Please design the side wall of a slurry distributor's round pressure chamber. We need 150 a year.

Heights are from the wall's lower edge.
- Above: a steel outlet plate, 745.8 mm across and 19.05 mm thick, top face at 113 mm. The wall hangs from its edge, leak-tight.
- Below: the lower edge presses 2 mm into a flat rubber ring that spans radius 368.5 to 384.4 mm. The lid's rim around it has an inside radius of 386.2 mm.
- Inside: knives sweep to radius 367 mm.
- Ports at 59 mm, 60 degrees apart: pipe nipples of 60.3 mm (bore 49) and 33.4 mm (bore 25) butt on the outside.
- Six equally spaced lid clamps pull down on brackets on the wall, 17 kN each, 404 mm from the axis and 49 mm up. The ports lie midway between clamps.

The chamber holds 2 bar of manure slurry and stands outdoors.

Pressure hardly loads this wall: at 7.94 mm thick, the hoop stress is 0.2 × 373 / 7.94 = 9 MPa. The clamps matter more. Each puts in a couple of 17 kN × 23 mm = 390 N·m, and the local stress from that is still to be tested. I use S355.

The ring is a strip, laser cut with both port holes while flat, then rolled and seam welded. It is drawn shut round the outlet plate with 0.15 mm of nominal gap, which gives 762 mm outside diameter. At 109 mm high it stops 4 mm below the plate's top face. That leaves a corner for the outer weld and 15 mm of lap on the plate's edge.

The lower edge covers radius 373.1 to 381 mm. It lands on the rubber with 4.6 mm to spare inside and 3.4 mm outside, and clears the knives by 6 mm. The port holes match the nipples' bores, 49 and 25 mm. The finish is zinc.

The part in CadQuery (millimetres):

```python
"""Drum ring."""

from math import cos, radians, sin
import cadquery as cq

THICK = 9.53
DRUM_T = 7.94
NECK_L = 75
LID_H = 145
DRUM_R, DRUM_H, DRUM_LAP, PLATE_PROUD = 381, 109, 3, 4
LID_Z = THICK + NECK_L
DRUM_Z = LID_Z + LID_H - DRUM_LAP
TOP_Z = DRUM_Z + DRUM_H + PLATE_PROUD  # top of the outlet plate
MAIN_AZ = 30
PORT_Z = TOP_Z - 54
RELIEF_BORE = 49
VENT_AZ = -30
VENT_BORE = 25


def polar(length, angle):
    return cq.Vector(length * cos(radians(angle)), length * sin(radians(angle)), 0)


ring = cq.Workplane("XY").circle(DRUM_R).circle(DRUM_R - DRUM_T).extrude(DRUM_H)

for azimuth, bore in ((MAIN_AZ, RELIEF_BORE), (VENT_AZ, VENT_BORE)):
    plane = cq.Plane(origin=(0, 0, PORT_Z - DRUM_Z), xDir=(0, 0, 1), normal=polar(1, azimuth))
    ring = ring.cut(cq.Workplane(plane).circle(bore / 2).extrude(2 * DRUM_R))

result = ring
```
